The head tilts in a robot's forked wrist and houses the last motor. Datum: where the tilt axis (y, left) crosses the tool axis (x, forward).

- Fork: cheeks 86 apart; free radius 67 round the tilt axis.
- Left: tilt reducer's output, 62 across, face at y 39, eight M4 threads on 46, first at 22.5°.
- Right: ball bearing, 58 outside, 7 wide, starting at y −41 on a fixed hollow pin. The reducer alone locates the head sideways.
- Front: a round motor plate at x 42, with a 58 spigot and eight M4 screws on 71, first at 22.5°.
- The motor enters from the front: 54 over its corners, reaching back to x −53. Its plug comes in from the right along the tilt axis.
- Zero gauge: at tilt zero a key 6 wide drops into a notch under the left cheek, at x 0, and into one in the head beside it. The tool axis needs a like notch under the head's front edge.
- Peak tilt torque 51 N m; range ±140°.
- Oil mist. 300 a year.

The head is a thin shell round a motor with three machined seats. That suits a sand casting in A356, light at the arm's far end. Walls are about 5 mm at the top, bottom and rear; the sides, which carry the seats, are 12 on the left and 8 on the right. The outside keeps within a 64 radius and is 82 wide, which leaves 2 to each cheek.

The left face takes the reducer's output in a 62 seat, 2 deep. Its eight M4 screws go in from inside, through the right-hand opening. At 54.5 that opening just passes the heads, 53 over their circle, and later the plug. At class 8.8 torque the screws clamp about 30 kN, and friction at 0.15 on a 23 radius holds 100 N m, twice the peak.

The bearing's seat is slightly loose and 0.5 deeper than the bearing. The ring can float, so it does not fight the reducer's own bearing. In front a 58 bore passes the motor, with threads 11.5 deep round it for the plate.

The tilt axis's zero notch is short. Its inner end, at y 29, lies just beyond the cored room and leaves 3.5 mm of wall. Begun 5 mm further in, at y 24, it would lie over the room and leave 1.1 mm, which a core 1 mm out of place would all but open to the oil mist. The key still finds 6 mm of notch at full width, but within the head's rounded edge, where the depth falls from 3 mm to nothing.

The part in CadQuery (millimetres):

```python
"""Wrist head."""

import math
import cadquery as cq

LEAD_IN = 0.5
STOCK = 3  # castings: machining stock. The foundry delivers A356 as T6
EDGE_BREAK = 0.5  # chamfer of the cut edges that a hand or a cable meets
NOTCH_W, NOTCH_DEPTH, NOTCH_STOCK = 6, 3, 4  # mastering notches
RED5_OUT_D, RED5_OUT_PCD = 62, 46
RED6_PCD, RED6_SCREW, RED6_PITCH = 71, 4, 0.7
CLEAR_M4 = 4.5
HEAD_R = 64
HEAD_Y, HEAD_Z, HEAD_X, HEAD_NOSE_R, HEAD_BORE = 41, 46, 42, 40, 58
OUT5_Y = HEAD_Y - 2
BEARING = (45, 58, 7)  # 6809


def head_outline(inset, front):
    r, z = HEAD_R - inset, HEAD_Z - inset
    x = -math.sqrt(r**2 - z**2)
    return (
        cq.Sketch()
        .segment((front, z), (x, z))
        .arc((x, z), (-r, 0), (x, -z))
        .segment((x, -z), (front, -z))
        .close()
        .assemble()
        .vertices("<X")
        .fillet(20 - inset)
        .reset()
        .vertices(">X")
        .fillet(12)
        .reset()
    )


def turned(points):
    """A round piece about the x axis, from half its section."""
    return cq.Workplane("XZ").polyline(points).close().revolve(360, (0, 0), (1, 0))


def head_shape():
    boss = cq.Solid.makeCone(36, 34.5, 10, cq.Vector(0, 8 - HEAD_Y, 0), cq.Vector(0, -1, 0))
    return (
        cq.Workplane("XZ")
        .placeSketch(head_outline(0, HEAD_R))
        .extrude(HEAD_Y - 1, taper=1.5)
        .faces("<Y")
        .edges()
        .fillet(8)
        .union(cq.Workplane(obj=boss))
        .mirror("XZ", union=True)
        .intersect(turned([(-70, 0), (-70, 64), (10, 64), (HEAD_X - 2, HEAD_NOSE_R + 0.5), (HEAD_X + 2, HEAD_NOSE_R - 0.5), (HEAD_X + 6, 0)]))
    )


def head_room():
    return (
        cq.Workplane("XZ", origin=(0, 28, 0))
        .placeSketch(head_outline(5, 24))
        .extrude(60)
        .faces("<Y or >Y")
        .edges()
        .fillet(5)
        .intersect(turned([(-70, 0), (-70, 56), (8, 56), (30, 38), (30, 0)]))
        .union(cq.Workplane("YZ", origin=(20, 0, 0)).circle(HEAD_BORE / 2 - STOCK).extrude(30))
    )


# the casting, faced off at both sides and at the nose
head = (
    head_shape()
    .cut(head_room())
    .intersect(cq.Workplane("XY", origin=(HEAD_X - 100, 0, 0)).box(200, 2 * HEAD_Y, 200))
)

mouth = cq.selectors.RadiusNthSelector(0)

# pilot and screws of the output flange
head = (
    head.copyWorkplane(cq.Workplane("ZX", origin=(0, HEAD_Y, 0)))
    .hole(RED5_OUT_D, HEAD_Y - OUT5_Y)
    .faces(">Y")
    .edges(mouth)
    .chamfer(LEAD_IN)
    .copyWorkplane(cq.Workplane("ZX", origin=(0, OUT5_Y, 0)))
    .polarArray(RED5_OUT_PCD / 2, 22.5, 360, 8)
    .hole(CLEAR_M4, 9)
)

# way and bearing
head = (
    head.copyWorkplane(cq.Workplane("XZ", origin=(0, -HEAD_Y, 0)))
    .hole(54.5, HEAD_Y + OUT5_Y - 9)
    .copyWorkplane(cq.Workplane("XZ", origin=(0, -HEAD_Y, 0)))
    .hole(BEARING[1] + 0.03, BEARING[2] + 0.5)  # G7 and 0.5 of end room: the reducer's bearing locates the head
    .faces("<Y")
    .edges(mouth)
    .chamfer(LEAD_IN)
)

# bore
head = (
    head.copyWorkplane(cq.Workplane("YZ", origin=(HEAD_X, 0, 0)))
    .hole(HEAD_BORE, 20)
    .faces(">X")
    .edges(mouth)
    .chamfer(LEAD_IN)
)

# A mastering notch. Each axis has a pair, into which one key gauge drops when the axis stands at zero
NOTCH_L = 7  # between the centres of its ends
zero5_y, zero5_z = HEAD_Y - 5.5, 1 - HEAD_Z  # short, so that it ends beyond the cored room
zero5 = (
    cq.Workplane("XY", origin=(0, zero5_y, zero5_z + NOTCH_DEPTH))
    .slot2D(NOTCH_L + NOTCH_W, NOTCH_W, 90)
    .extrude(-NOTCH_DEPTH - NOTCH_STOCK)
)
inner_w, outer_w = NOTCH_W + 2 * (EDGE_BREAK - 1), NOTCH_W + 2 * (EDGE_BREAK + 2.5)
zero5_break = (
    cq.Workplane("XY", origin=(0, zero5_y, zero5_z + 1))
    .slot2D(NOTCH_L + inner_w, inner_w, 90)
    .workplane(offset=-3.5)
    .slot2D(NOTCH_L + outer_w, outer_w, 90)
    .loft(ruled=True)
)
zero6 = (  # under the nose's flare, where no chamfer mill gets in
    cq.Workplane("XY", origin=(HEAD_X + 1.5, 0, NOTCH_DEPTH - HEAD_NOSE_R))
    .slot2D(NOTCH_L + NOTCH_W, NOTCH_W)
    .extrude(-NOTCH_DEPTH - NOTCH_STOCK)
)
head = head.cut(zero5).cut(zero5_break).cut(zero6)

# case screws; the core hole runs on for three pitches
case = cq.Workplane("YZ", origin=(HEAD_X, 0, 0))
head = (
    head.copyWorkplane(case)
    .polarArray(RED6_PCD / 2, 22.5, 360, 8)
    .hole(RED6_SCREW, 11.5)
    .copyWorkplane(case)
    .polarArray(RED6_PCD / 2, 22.5, 360, 8)
    .hole(RED6_SCREW - RED6_PITCH, 11.5 + 3 * RED6_PITCH)
)

result = head
```
